- Long lid over the open side of a painting robot's upper arm. Behind it lie the cables, in clean air at up to 25 mbar.
- Datum: the centre of the arm's large end; the small end's centre is 1,300 mm further along.
- The arm's flat rim is 24 mm wide. Its outer edge has end radii of 183 and 152 mm, joined by straight lines, and the lid may not overhang it.
- Twenty-four M5 threads: seven a side, evenly spaced from ±170 mm at the datum to ±139 mm at the small end's centre, and five round each end at 30° steps, at radii of 170 and 139 mm.
- A soft gasket lies between, held to 2 mm.
- The arm swings at 160°/s, so weight counts.
- 300 a year, in paint mist.

Pressure is the load that counts, and it pulls on the screws. Taken as a strip 340 mm wide between them, a 4 mm aluminium sheet bows by about 1.2 mm at 25 mbar, and its stress is 0.75 × 0.0025 × 340² / 4² = 14 MPa. It weighs 5.5 kg.

The sheet is 5052, laser cut, its edges broken, then painted. A flat lid needs no tool, and the cables lie within the arm's depth, so nothing calls for a dish.

Paint, gasket and the threadlocker on its screws can all part the lid from the arm, and in solvent mist a charged lid can spark. So one screw earths it, at the tip of the large end: a 12 mm circle round that hole's outer end is kept free of paint. The screw there goes in without threadlocker, over a serrated M5 washer, and a meter must then show that the lid is joined to the arm's earth.

Its outline stays 2 mm inside the rim, with end radii of 181 and 150 mm, so that no edge stands out where the two do not quite match.

The farthest screws lie 170 + 1,300 + 139 = 1,609 mm apart. Over that length small errors of lid and arm add up, so all 24 holes are 5.8 mm, wider than usual for M5.

The part in FreeCAD (millimetres):

```python
"""Arm cover."""

import math
import FreeCAD as App
import Part
from FreeCAD import Vector

UPPER_ARM = 1300


def polar(r, *angles, about=(0, 0)):
    return [Vector(about[0] + r * math.cos(math.radians(a)), about[1] + r * math.sin(math.radians(a)), 0) for a in angles]


SHEET = 4  # flat covers
ARM_R = 183
ARM_ELBOW_R = 152
ARM_LEAN = math.degrees(math.asin((ARM_R - ARM_ELBOW_R) / UPPER_ARM))
ARM_SCREWS = (polar(ARM_R - 13, 210, 240, 270, 300, 330) + polar(ARM_ELBOW_R - 13, 30, 60, 90, 120, 150, about=(0, UPPER_ARM))
              + [Vector(side * (ARM_R - 13 + (ARM_ELBOW_R - ARM_R) * k / 6), UPPER_ARM * k / 6, 0) for side in (-1, 1) for k in range(7)])
ARM_COVER_HOLE = 5.8  # ISO 273 coarse for M5, as the end screws lie 1.6 m apart


def arm_section(inset=0):
    low = polar(ARM_R - inset, 180 - ARM_LEAN, 270, ARM_LEAN)
    high = polar(ARM_ELBOW_R - inset, ARM_LEAN, 90, 180 - ARM_LEAN, about=(0, UPPER_ARM))
    return Part.Face(Part.Wire([
        Part.Arc(*low).toShape(),
        Part.LineSegment(low[2], high[0]).toShape(),
        Part.Arc(*high).toShape(),
        Part.LineSegment(high[2], low[0]).toShape(),
    ]))


cover = arm_section(2).extrude(Vector(0, 0, SHEET))
# on top, a 12 mm circle about (0, -170) stays unpainted: the screw there earths the lid
cover = cover.cut([Part.makeCylinder(ARM_COVER_HOLE / 2, SHEET, p) for p in ARM_SCREWS])

result = cover
Part.show(result)
```
